Hollow stems carry the suction cups of a sheet lifter. On top of each sits a head that connects the stem to its hose valve; on twelve of the fifteen it also carries the cup's load.

Heights are from the head's underside.
- Stem: external thread M12 x 1.5, reaching up to 15 mm on twelve stems and 13.5 mm on three.
- The twelve rest on a guide with a flat ring from 17 to 21 mm diameter, or on a soft ring 22 mm across. The three sit on a thin M12 nut.
- Valve: M12 x 1.5, 7 mm of thread, entering from above, with a hexagon of 16 mm.
- Beside one of the twelve, an inductive switch with 4 mm of range reads the head's side. Its face is 13.5 mm from the stem's axis, and its middle 18 mm up.
- Vacuum must pass from stem to valve.
- The head must not unscrew when the valve is turned.
- Load: 1530 N down on the stem.
- Indoors, oil mist. 900 a year.

Stem and valve share one thread size, so a single M12 x 1.5 hole tapped right through joins them and carries the vacuum. Parallel threads leak, so thread sealant goes on both. The length follows: 15 mm of stem, 7 mm of valve and 2 mm between them make 24 mm.

Hexagon bar, 22 mm across flats, needs no turning on its outside and gives the fitter a spanner grip. It covers the guide's whole 21 mm seat. On that ring of 119 mm² the load presses with 13 MPa. Free-cutting steel suits a piece that is only faced, drilled and tapped; zinc plating protects it. The switch needs steel too: it sees the head from 2.5 mm at most.

An M4 hole is tapped across from one flat, 8 mm above the underside. There a set screw meets the stem's thread on both kinds of stem, and stops the head from turning. The hole opens into that thread, where the sealant keeps air out of the vacuum. The wall is 5 mm at the flat, so a 5 mm screw doesn't stand out.

The model, in OpenSCAD:

```openscad
// Stem head. Rests on the guide and carries the cup's load; a set screw locks it on the stem.

$fn = 96;
eps = 0.01;

top_thread = 12;
head_af = 22;
head_h = 24;
head_screw = 4;
head_screw_z = 8;

module hexagon(af) {
    circle(r = af / 2 / cos(30), $fn = 6);
}

module head() {
    difference() {
        linear_extrude(head_h) hexagon(head_af);

        // tapped M12 x 1.5
        translate([0, 0, -eps])
            cylinder(d = top_thread, h = head_h + 2 * eps);

        // tapped M4
        translate([0, 0, head_screw_z])
            rotate([90, 0, 0])
                cylinder(d = head_screw, h = head_af / 2 + eps);
    }
}

head();
```
